- Base of a tablet cradle at the end of a hand-moved arm. Every gram here is lifted by hand.
- Datum: the turning axis; X across, Y up. The tablet, 241 x 186 mm, is centred at Y = 10 and lies on 4 mm foam strips.
- Behind: a 48 mm hub with four M4 screws at (±15, ±11), reaching 8 mm in. Springs and a screw head, up to 16 mm across, stand 7.8 mm into the plate at the axis.
- In front, a sprung slide: 5 mm thick and 38 wide, running out toward +X, with lugs 57 wide from X = 32 to 38. It moves 2 mm inward and 7 outward.
- Two springs, 4.8 mm thick, lie at Y = ±21.6 from X = 38 to 72, 26 N together.
- M3 screws: clip (-104, ±13), ledge (±35, -87.5), slide's cover (25 and 89, ±28).
- Clip walls stand at X = ±121.5; the right clip moves with the slide. Its foot, 70 mm wide, lies on the slide from X = 98 outward.
- 50 a year, wiped with detergent.

Low weight decides the material. Milled from 8 mm ABS sheet, the plate weighs about 0.2 kg; in aluminium it would be over 0.5. Fifty a year don't pay for a mould.

The plate is 226 x 124 mm, with a tab 112 mm wide that runs down to the ledge. Except at the ledge it stays behind the tablet, and it is clear of the clips' walls.

The front has a stepped channel, 5.2 mm deep. Its narrow part guides the slide, its middle part houses the springs and gives them an end wall, and its widest part stops the lugs at both ends of travel. A floor of 2.8 mm remains. At the edge the face is sunk 0.5 mm, so that the sliding clip's foot runs free.

Four pockets in the rear, 5 mm deep, save more weight where nothing is fixed. An 18 mm hole clears springs and screw head. All screws hold in threads through the full 8 mm, so no nuts stand under the tablet.

CAD program (FreeCAD, mm):

```python
"""Back plate."""

import FreeCAD as App
import Part
from FreeCAD import Vector

RELIEF_R = 1.6  # where an end mill runs out of a corner that a spring sits in
HUB_SCREW_PITCH = (30, 22)
HUB_SCREWS = [(x * HUB_SCREW_PITCH[0] / 2, y * HUB_SCREW_PITCH[1] / 2) for x in (-1, 1) for y in (-1, 1)]
TABLET_H = 186
TABLET_RISE = 10
BACK_W, BACK_H, BACK_T, BACK_R, BACK_TAB_W, BACK_CENTRE_D = 226, 124, 8, 8, 112, 18
BACK_POCKET, BACK_POCKET_DEPTH = (66, 22), 5
BACK_POCKETS = [(x, y) for x in (-63, 63) for y in (-45, 45)]
LEDGE_H = 9
LEDGE_Y = TABLET_RISE - TABLET_H / 2 - LEDGE_H / 2
LEDGE_SCREWS = [(x, LEDGE_Y) for x in (-35, 35)]
CLIP_L = 70
CLIP_FOOT = 98
CLIP_SCREW_X = 104
CLIP_SCREW_Y = 13
CLIP_SCREWS = [(CLIP_SCREW_X, y) for y in (-CLIP_SCREW_Y, CLIP_SCREW_Y)]
NEAR_SCREWS = [(-x, y) for x, y in CLIP_SCREWS]
SLIDE_W, SLIDE_T, SLIDE_START, SLIDE_LUG, SLIDE_SPAN, SLIDE_PLAY = 38, 5, 32, 6, 57, 0.2
SLIDE_SHUT, SLIDE_OPEN = 2, 7  # from the tablet's edge to the lugs' stops
SLIDE_DEPTH = SLIDE_T + SLIDE_PLAY
JAW_SPRING_D = 4.8
JAW_SPRING_L = 34
JAW_SPRING_X = SLIDE_START + SLIDE_LUG
JAW_SPRING_Y = (SLIDE_W + JAW_SPRING_D) / 2 + SLIDE_PLAY
FOOT_RELIEF = 0.5
SLIDE_COVER_SCREWS = [(x, y) for x in (25, 89) for y in (-28, 28)]
BACK_HOLES = [
    (4, HUB_SCREWS),
    (3, NEAR_SCREWS + LEDGE_SCREWS + SLIDE_COVER_SCREWS),
]


def round_corners(shape, radius):
    """Fillets all upright edges."""
    upright = [e for e in shape.Edges if e.BoundBox.XLength < 1e-4 and e.BoundBox.YLength < 1e-4]
    return shape.makeFillet(radius, upright)


def back_outline():
    plate = Part.makeBox(BACK_W, BACK_H, BACK_T, Vector(-BACK_W / 2, -BACK_H / 2, 0))
    tab_h = LEDGE_H / 2 - LEDGE_Y
    tab = Part.makeBox(BACK_TAB_W, tab_h, BACK_T, Vector(-BACK_TAB_W / 2, -tab_h, 0))
    return round_corners(plate.fuse(tab).removeSplitter(), BACK_R)


def back_pockets():
    length, width = BACK_POCKET
    return [
        round_corners(Part.makeBox(length, width, BACK_POCKET_DEPTH, Vector(x - length / 2, y - width / 2, 0)), BACK_R)
        for x, y in BACK_POCKETS
    ]


def slide_rooms():
    """For the slide's lugs, for its springs, and for its stem, which runs out at the plate's edge."""
    seat, side = JAW_SPRING_X + JAW_SPRING_L, JAW_SPRING_Y + JAW_SPRING_D / 2 + SLIDE_PLAY
    start = SLIDE_START - SLIDE_SHUT
    rooms = []
    for end, width in ((JAW_SPRING_X + SLIDE_OPEN, SLIDE_SPAN + 2 * SLIDE_PLAY), (seat, 2 * side), (BACK_W / 2 + 6, SLIDE_W + 2 * SLIDE_PLAY)):
        rooms.append(Part.makeBox(end - start, width, SLIDE_DEPTH, Vector(start, -width / 2, BACK_T - SLIDE_DEPTH)))
    rooms[0] = round_corners(rooms[0], RELIEF_R)
    return rooms, seat - RELIEF_R, side


def slide_channel():
    rooms, x, y = slide_rooms()
    z = BACK_T - SLIDE_DEPTH
    left, right = x - RELIEF_R, x + RELIEF_R
    slot = Part.Wire([
        Part.LineSegment(Vector(right, -y, z), Vector(right, y, z)).toShape(),
        Part.Arc(Vector(right, y, z), Vector(x, y + RELIEF_R, z), Vector(left, y, z)).toShape(),
        Part.LineSegment(Vector(left, y, z), Vector(left, -y, z)).toShape(),
        Part.Arc(Vector(left, -y, z), Vector(x, -y - RELIEF_R, z), Vector(right, -y, z)).toShape(),
    ])
    reliefs = Part.Face(slot).extrude(Vector(0, 0, SLIDE_DEPTH))
    return rooms[0].multiFuse(rooms[1:] + [reliefs]).removeSplitter()


def foot_relief():
    length, width = BACK_W / 2 - CLIP_FOOT + BACK_R, CLIP_L + 2
    corner = Vector(CLIP_FOOT - SLIDE_SHUT - 1, -width / 2, BACK_T - FOOT_RELIEF)
    return round_corners(Part.makeBox(length, width, FOOT_RELIEF, corner), 3)


plate = back_outline()
for pocket in back_pockets():
    plate = plate.cut(pocket)
plate = plate.cut(slide_channel())
plate = plate.cut(foot_relief())
plate = plate.cut(Part.makeCylinder(BACK_CENTRE_D / 2, BACK_T))
for d, places in BACK_HOLES:
    for x, y in places:
        plate = plate.cut(Part.makeCylinder(d / 2, BACK_T, Vector(x, y, 0)))

result = plate.removeSplitter()
Part.show(result)
```
